Inside a robot joint, one plate must hold the motor shaft's rear bearing and carry the brake catch and circuit board. The datum is the housing's deck and the shaft axis; up is away from the motor.

- Below the deck: bore Ø60.06. Around the plate: clear bore Ø81.8.
- Four M3 threads in the deck at radius 36 mm: 30°, 150°, 210°, 330°.
- Bearing 20 × 32 × 7, starting 1.5 mm below the deck. Through the shaft, a spring pushes the bearing up with 25 N.
- A Ø28 brake collar turns from 7.5 mm up; its Ø22.5 neck reaches down to the bearing.
- Board posts, M3, at radius 36 mm: 60°, 180°, 300°. Cable post, M2.5, at x 35.5, y 6.
- Catch bush, Ø8.03, pressed in, at radius 32.5 mm, 110°. It takes 28 N sideways, 4 mm above the plate.
- A 9.8 × 5 mm plug passes near 0°, motor wires at 250°.
- 6,000 a year.

The bearing must be in line with the housing's bore, so the plate centres itself there. A 1.5 mm pilot of Ø60.04 enters the Ø60.06 bore, and the bearing seat is turned in the same setting. 6061-T6 is light and ample for 28 N.

The plate is 7 mm thick. The Ø32.02 seat lets the outer ring slide in and be bonded. Above it a 1.5 mm lip with a Ø29 opening takes the 25 N from the spring and still clears the turning neck. The top face stays 0.5 mm below the brake collar.

The rim is Ø81, so it passes the Ø81.8 bore. Two notches are milled in from it: one 11 mm wide for the plug, one 7 mm wide for the motor wires. Both stop at radius 32.5 mm, outside the pilot. The holes for screws, posts and bush are drilled square to the deck. The bush's hole is then reamed to Ø8 H7, so that the Ø8.03 bush grips by 0.015 to 0.03 mm.

The model, in FreeCAD:

```python
"""Large rear plate."""

import math
import FreeCAD as App
import Part
from FreeCAD import Vector

CLOSE, BOND = 0.02, 0.06
CLEARANCE = {2: 2.4, 2.5: 2.9, 3: 3.4, 4: 4.5, 6: 6.6}
POST_ANGLES = (60, 180, 300)
CATCH_ANGLE, LEADS_ANGLE = 110, 250
NOTCH = 7
PLUG_NOTCH = 11
PILOT = 1.5
TIE_POST = 2.5
TIE_POST_Y = 6
BUSH_D = 8


def polar(r, degrees, z=0):
    return Vector(r * math.cos(math.radians(degrees)), r * math.sin(math.radians(degrees)), z)


class JointSize:
    """One size of joint. z runs from output to lid and x to the side port; z = 0 is the port's axis."""

    def __init__(self, r, post_r, screw, stator_d, bearing_d, bearing_h, rib_angle):
        self.r, self.post_r, self.screw = r, post_r, screw
        self.stator_d, self.bearing_d, self.bearing_h = stator_d, bearing_d, bearing_h
        self.plate_r, self.catch_r = r - 4.5, stator_d / 2 + 2.5
        self.bearing_seat = bearing_d + CLOSE  # G6: the rings slide under the preload and centre on the gear, then the retaining compound sets
        self.tie_post_x = math.sqrt(post_r**2 - TIE_POST_Y**2)
        self.plate_angles = [rib_angle, 180 - rib_angle, 180 + rib_angle, 360 - rib_angle]


LARGE = JointSize(r=45, post_r=36, screw=3, stator_d=60, bearing_d=32, bearing_h=7, rib_angle=30)


def section(points):
    """The half section (r, z) of a turned shape, whose corners are sharp (r, z) or chamfered (r, z, c)."""
    out = []
    for before, (u, v, *edge), after in zip(points[-1:] + points[:-1], points, points[1:] + points[:1]):
        here = Vector(u, 0, v)
        if not edge:
            out.append(here)
            continue
        for other in (before, after):
            along = Vector(other[0], 0, other[1]) - here
            out.append(here + along * (edge[0] / along.Length))
    return Part.Face(Part.makePolygon(out + out[:1]))


def plate_profile(j):
    """z = 0 is the face that lies on the housing's deck."""
    seat, pilot, way, floor = j.bearing_seat / 2, (j.stator_d + BOND - CLOSE) / 2, j.bearing_d / 2 - 1.5, j.bearing_h - PILOT
    return [(seat, -PILOT, 0.3), (pilot, -PILOT, 0.3), (pilot, 0), (j.plate_r, 0, 0.3), (j.plate_r, j.bearing_h, 0.3), (way, j.bearing_h, 0.3), (way, floor), (seat, floor)]


def plug_notch(j):
    """The way for the bus plug, beside the tie post."""
    notch = Part.makeBox(j.r - j.catch_r, PLUG_NOTCH, j.bearing_h, Vector(j.catch_r, NOTCH / 2 - PLUG_NOTCH, 0))
    inner = [e for e in notch.Edges if e.BoundBox.ZLength > j.bearing_h / 2 and abs(e.CenterOfMass.x - j.catch_r) < 0.01]
    return notch.makeFillet(NOTCH / 2, inner)


def leads_notch(j):
    """The way for the motor leads."""
    half = NOTCH / 2
    x, far = j.catch_r + half, j.r + half
    a, b, c, d = Vector(far, half, 0), Vector(x, half, 0), Vector(x, -half, 0), Vector(far, -half, 0)
    outline = Part.Wire([
        Part.LineSegment(a, b).toShape(),
        Part.Arc(b, Vector(j.catch_r, 0, 0), c).toShape(),
        Part.LineSegment(c, d).toShape(),
        Part.LineSegment(d, a).toShape(),
    ])
    notch = Part.Face(outline).extrude(Vector(0, 0, j.bearing_h))
    return notch.rotated(Vector(0, 0, 0), Vector(0, 0, 1), LEADS_ANGLE)


def make_rear_plate(j):
    def hole(d, at):
        return Part.makeCylinder(d / 2, j.bearing_h + 2 * PILOT + 1, Vector(at.x, at.y, -PILOT - 1))

    plate = section(plate_profile(j)).revolve(Vector(0, 0, 0), Vector(0, 0, 1), 360)
    cuts = [plug_notch(j), leads_notch(j)]
    cuts += [hole(CLEARANCE[j.screw], polar(j.post_r, a)) for a in j.plate_angles]
    cuts += [hole(j.screw, polar(j.post_r, a)) for a in POST_ANGLES]
    cuts.append(hole(TIE_POST, Vector(j.tie_post_x, TIE_POST_Y, 0)))
    cuts.append(hole(BUSH_D, polar(j.catch_r, CATCH_ANGLE)))
    return plate.cut(cuts)


result = make_rear_plate(LARGE)
Part.show(result)
```
